A robot's 3 mm aluminium deck needs stiffening across its width at three places: the front edge, the rear edge and under a camera mast. Two side rails under the deck leave 306 mm between them and are 12 mm high. Measured from the deck's middle, the deck has 4.5 mm holes at ±110 mm for screws from above. At the front a cover plate hangs on two M4 screws at ±60 mm, 6 mm below the deck's underside. At the mast, an M5 screw comes up from below at 143 mm to the right and pulls the mast's foot down; a hand's 100 N at the mast's head puts about 580 N into it. Rain and wash water reach the place. With three in each robot, thirty are needed a year.

I make one bar that fits all three places, because a few spare holes cost less than three drawings and three sets of stock. It is 12 mm square 6061, sawn to 305 mm, which leaves 0.5 mm to each rail, then drilled, tapped and anodised black.

Depth is what stiffens. For equal width, 12 mm of bar is (12/3)³ = 64 times as stiff as the deck's 3 mm, so a bar 12 mm wide is worth some 770 mm of sheet. At 12 mm it also ends level with the rails.

M4 threads run right through at ±110 mm for the deck, and crosswise at ±60 mm for the cover plate. In 12 mm of aluminium they have more length than the screws use. The mast's screw passes a 5.5 mm clear hole, so it clamps bar, deck and foot together.

The model, in build123d:

```python
"""Cross bar.

x runs from the deck's middle to the robot's left, so the mast's hole on the right has a negative x; y runs aft.
z is up from the bar's middle, 6 mm below the deck's underside.
"""

from build123d import *

PITCH = {2.5: 0.45, 3: 0.5, 4: 0.7, 5: 0.8, 6: 1, 8: 1.25}  # ISO coarse threads
TAP_DRILL = {2.5: 2.05, 3: 2.5, 4: 3.3, 5: 4.2, 6: 5, 8: 6.8}
CLEAR = {2.5: 2.9, 3: 3.4, 4: 4.5, 5: 5.5, 6: 6.6, 8: 9}  # ISO 273 medium
BAR = 12  # square bar of rails and cross bars
CROSS_L = 305
CROSS_SCREWS = (-110, 110)
APRON_SCREWS = (-60, 60)
FOOT_SCREW_X = -143
Y = Vector(0, 1, 0)
Z = Vector(0, 0, 1)
DOWN = (Align.CENTER, Align.CENTER, Align.MAX)


def mouths(points, out=Z):
    """A place at each point, with z pointing out of the face."""
    return [Plane(origin=p, z_dir=out).location for p in points]


def above(points, z):
    return mouths([(x, y, z) for x, y in points], Z)


def drill(places, d, depth):
    with Locations(*places):
        Cylinder(d / 2, depth, align=DOWN, mode=Mode.SUBTRACT)


def tap(places, size, depth, through=False):
    """A plain thread; a blind one is drilled three pitches deeper."""
    drill(places, size, depth)
    if not through:
        drill(places, TAP_DRILL[size], depth + 3 * PITCH[size])


with BuildPart() as bar:
    Box(CROSS_L, BAR, BAR)
    tap(above([(x, 0) for x in CROSS_SCREWS], BAR / 2), 4, BAR, through=True)
    tap(mouths([(x, -BAR / 2, 0) for x in APRON_SCREWS], -Y), 4, BAR, through=True)
    drill(above([(FOOT_SCREW_X, 0)], BAR / 2), CLEAR[5], BAR)

result = bar.part
```
